- Protects a 3 mm bus cable, a 6 mm air hose and, in one joint of the two, a 4.5 mm power cable from the metal edge where they enter a hollow robot wrist joint.
- They twist ±180° with the joint, all day.
- Hub that it sits in, measured from the hub's open end: bore 16.5 mm for 18 mm, then a step down to 13 mm. A groove 17.5 mm across runs round the bore from 14 to 17 mm.
- A cable tube of 12.5 mm bore follows behind; the way through must not be narrower than that.
- Goes in by hand from the open end, must stay put by itself, and must not stand proud.
- 400 a year.

Acetal slides well against cable jackets and springs back after being squeezed, so the liner can hold itself without screws or adhesive. At 400 a year it is turned from rod; no mould is needed for so simple a ring.

It is 17.7 mm long, so its mouth lies 0.3 mm inside the hub's end when pushed home, and its 12.5 mm bore matches the tube behind. The mouth has a 1.2 mm chamfer, since the cables bend there. The outside is 16.4 mm, a free fit in the hub.

A barb of 17.1 mm snaps into the groove. To pass the 16.5 mm bore, the ring must close by π × 0.6 = 1.9 mm round its circumference, so a slit of 2.4 mm runs along its full length. In front of the barb the outside tapers to about 15.7 mm, which lets a thumb push it in.

The barb has 0.2 mm of play: its shoulder lies 14.2 mm from the hub's end, and the groove begins at 14 mm. A liner of the full 18 mm could slide out by that much and stand 0.2 mm proud; this one stays 0.1 mm inside.

The slit's edges are rounded to 0.5 mm, along the bore and down the mouth's chamfer. Between square edges the 3 mm cable would sink 0.6 mm and rub there as it twists. Between the rounded ones it sinks 0.8 mm, but it lies on a smooth curve and stays 1.3 mm clear of the hub's bore.

The part in OpenSCAD (millimetres):

```openscad
// Wrist cable liner.

$fn = 96;

PILOT_LENGTH = 5;
liner = [16.5, 18];  // cable liner's seat in the hub: bore, depth
tube = 12.5;  // cable tube: bore
LINER_PLAY = 0.1;
LINER_BARB = 0.3;
LINER_GROOVE = 3;
LINER_SLIT = 2.4;
LINER_MOUTH = 0.3 - PILOT_LENGTH;  // 0.3 inside the hub's end: the barb has 0.2 of play in its groove
LINER_CHAMFER = 1.2;  // of the mouth
LINER_ROUND = 0.5;  // of the slit's edges
top_chamfer = 0.3;

liner_top = liner[1] - PILOT_LENGTH;
liner_groove = liner_top - LINER_GROOVE - 1;

module cable_liner_section() {
    bore = tube / 2;
    outside = (liner[0] - LINER_PLAY) / 2;
    barb = liner[0] / 2 + LINER_BARB;
    barb_z = liner_groove + 0.2;
    polygon([
        [bore, LINER_MOUTH + LINER_CHAMFER],
        [bore + LINER_CHAMFER, LINER_MOUTH],
        [outside, LINER_MOUTH],
        [outside, barb_z],
        [barb, barb_z],
        [barb, barb_z + 0.8],
        [liner[0] / 2 - 0.4, liner_top],
        [bore + top_chamfer, liner_top],
        [bore, liner_top - top_chamfer]
    ]);
}

// Rounds both edges of the slit, along z.
module slit_rounding(across) {
    linear_extrude(liner[1])
        difference() {
            square([2 * across, 2 * LINER_ROUND], center = true);
            for (x = [-across, across])
                translate([x, LINER_ROUND]) circle(LINER_ROUND);
        }
}

// Slit sleeve that clips into the hub and keeps the cables off its edge. The hub's open end is at z = -5, and z runs into the hub.
module cable_liner() {
    across = LINER_SLIT / 2 + LINER_ROUND - 0.01;  // just short of tangent, so that the rounding cuts cleanly
    level = (tube - LINER_ROUND) / 2;
    difference() {
        rotate_extrude() cable_liner_section();
        translate([-LINER_SLIT / 2, 0, -liner[1]])
            cube([LINER_SLIT, liner[0], 2 * liner[1]]);
        // along the bore
        translate([0, level, LINER_MOUTH])
            slit_rounding(across);
        // along the chamfer
        translate([0, level - LINER_CHAMFER, LINER_MOUTH + 2 * LINER_CHAMFER])
            rotate([135, 0, 180])
                slit_rounding(across);
    }
}

cable_liner();
```
